A loudspeaker looks out through a 68 mm hole in the 4 mm ABS end shell of a mobile robot. The shell is too thin to take its screws, and none may show outside. We need a mounting piece behind the shell for it.

The datum is the hole's centre. The speaker's body is 67.4 mm across and passes through. Two ears, 2 mm thick, lie behind the mounting piece, with their screw holes at x ±42 mm. The screws are 2.9 x 9.5 tapping screws, driven from inside the robot. The speaker weighs 130 g and its front can be set to suit your depth.

Use is indoors, with the vibration of hard wheels on concrete. Quantity: 80 a year.

ABS bonds well to an ABS shell, so the ring is cut from sheet of the same plastic and glued on. No fastener shows outside.

The thickness follows from the screws. A 9.5 mm screw through a 2 mm ear reaches 7.5 mm into the plastic, so 8 mm of sheet gives it full grip and keeps its tip off the shell.

The hole is 68 mm, the same as in the shell, so the speaker passes both. The outline is a slot shape, 98 x 78 mm. It leaves 5 mm of ring above and below the hole, and 7 mm from each screw's centre to the end. That gives the glue a closed band all round.

A CNC router cuts the outline and the 68 mm hole with a standard cutter, and the two 2.3 mm pilot holes are drilled. The ring must not be laser-cut: ABS this thick melts at the edge and gives off poisonous fumes, hydrogen cyanide among them.

CAD program (build123d, mm):

```python
"""Speaker ring."""

from functools import cache
from build123d import *

PILOT = 2.3  # for tapping screws 2.9
SPEAKER_D = 68
SPEAKER_EARS = (-42, 42)
SPEAKER_RING_T = 8
CUT = Mode.SUBTRACT


def holes(d, points):
    with Locations(*points):
        Circle(d / 2, mode=CUT)


@cache
def make_speaker_ring():
    with BuildPart() as part:
        with BuildSketch():
            SlotOverall(2 * SPEAKER_EARS[1] + 14, SPEAKER_D + 10)
            holes(SPEAKER_D, [(0, 0)])
            holes(PILOT, [(x, 0) for x in SPEAKER_EARS])
        extrude(amount=SPEAKER_RING_T)
    return part.part


result = make_speaker_ring()
```
